- Flush lid over the equipment bay in the top of a flying wing.
- Datum: centre line; y aft from the nose, z up from the wing's seam.
- Opening: 68.5 wide, y = 86.75 to 384.25, corners of radius 1. Its front edge bows 3 mm aft in the middle.
- The wing's surface here curves fore and aft only: z = 33.5, 35.5, 34.5 and 30 at y = 105, 163, 233 and 316.
- Rests on ribs whose tops lie 1 mm below that surface, 31.5 to 34.5 off centre.
- Two stiffeners are bonded underneath, inner faces 56 apart.
- Two latch spigots, 5 diameter, pass through on the centre line at y = 141 and 350.
- Load: suction of 1,000 Pa in a hard pull-up, 20 N in all.
- Sun to 60 °C, petrol, oily exhaust. One per aircraft, 150 a year.

Because the surface curves one way only, this lid needs no forming mould. I laser it flat from ASA sheet and bend it hot to the wing's profile, then paint it with a petrol-proof two-pack. Petrol crazes bare ASA, so the paint covers the underside, the edges and the holes too, all but the glue lines, which I mask and which epoxy then seals.

The ribs leave 1 mm, and that is also what stiffness asks for. Between stiffeners 56 apart, 1,000 Pa bows a 1 mm sheet by about 0.7 mm. A 0.5 mm sheet has an eighth of the stiffness, and would bow several times as far and stand proud in the airflow.

It measures 67.5 × 296.5, which leaves a 0.5 gap along every side, and 0.3 where its square corners meet the opening's radius. The front edge is hollowed to the same 3 mm arch as the opening, so the gap stays even there too. Each side rests on just over 2 mm of rib. The two latch holes are 5.5, so a spigot turns freely and the latches don't have to centre the lid.

CAD program (CadQuery, mm):

```python
"""Hatch. Petrol-proof two-pack paint all over, edges and holes too, but for the glue lines."""

import cadquery as cq

SEAM = 0.075  # half the bond line between two skins
CHORD = 682
WEDGE = 42  # the section ends in a straight wedge
TAIL_HALF, TAIL_SLOPE = 0.7, 0.09
STATIONS = [k / 10 * (0.02 + 0.98 * k / 10) for k in range(11)]  # shares of the chord ahead of the wedge
ROOT_UPPER = (12, 22, 29.5, 33.5, 35.5, 34.5, 30, 23, 13.8)
HATCH, HATCH_HALF, HATCH_FRONT, HATCH_ARCH, HATCH_REAR, HATCH_GAP = 1, 34, 87, 3, 384, 0.5
LATCHES = (141, 350)
SPIGOT_D = 5


def wedge_half(ahead):
    """Half thickness so far ahead of a trailing edge."""
    return TAIL_HALF + TAIL_SLOPE * ahead


HEIGHTS = (SEAM, *ROOT_UPPER, wedge_half(WEDGE))
SURFACE_LINE = cq.Edge.makeSpline(
    [cq.Vector(0, share * (CHORD - WEDGE), z) for share, z in zip(STATIONS, HEIGHTS)],
    parameters=list(range(len(STATIONS))),
)


def height(y):
    """How far the surface lies from the seam plane."""
    low, high = 0, len(STATIONS) - 1
    for _ in range(24):
        middle = (low + high) / 2
        if SURFACE_LINE.positionAt(middle, mode="parameter").y < y:
            low = middle
        else:
            high = middle
    return SURFACE_LINE.positionAt(low, mode="parameter").z


def spread(a, b, count):
    return [a + (b - a) * k / (count - 1) for k in range(count)]


def on_centre(y):
    """Tangent to the upper surface on the centre line."""
    slope = (height(y + 5) - height(y - 5)) / 10
    return cq.Plane(origin=(0, y, height(y)), xDir=(1, 0, 0), normal=(0, -slope, 1))


ARCH_RADIUS = (HATCH_HALF**2 + HATCH_ARCH**2) / (2 * HATCH_ARCH)
ARCH_CENTRE = HATCH_FRONT + HATCH_ARCH - ARCH_RADIUS

HATCH_SPAN = (HATCH_FRONT + HATCH_GAP / 2, HATCH_REAR - HATCH_GAP / 2)

upper = [(y, height(y)) for y in spread(*HATCH_SPAN, 15)]
lower = [(y, z - HATCH) for y, z in upper]

hatch = (
    cq.Workplane("YZ")
    .spline(upper)
    .lineTo(*lower[-1])
    .spline(lower[-2::-1], includeCurrent=True)
    .close()
    .extrude(HATCH_HALF - HATCH_GAP / 2, both=True)
)
for y in LATCHES:
    hatch = hatch.cut(cq.Workplane(on_centre(y)).cylinder(6, SPIGOT_D / 2 + 0.25))
hatch = hatch.cut(cq.Workplane("XY", origin=(0, ARCH_CENTRE, 0)).cylinder(100, ARCH_RADIUS + HATCH_GAP / 2))

result = hatch
```
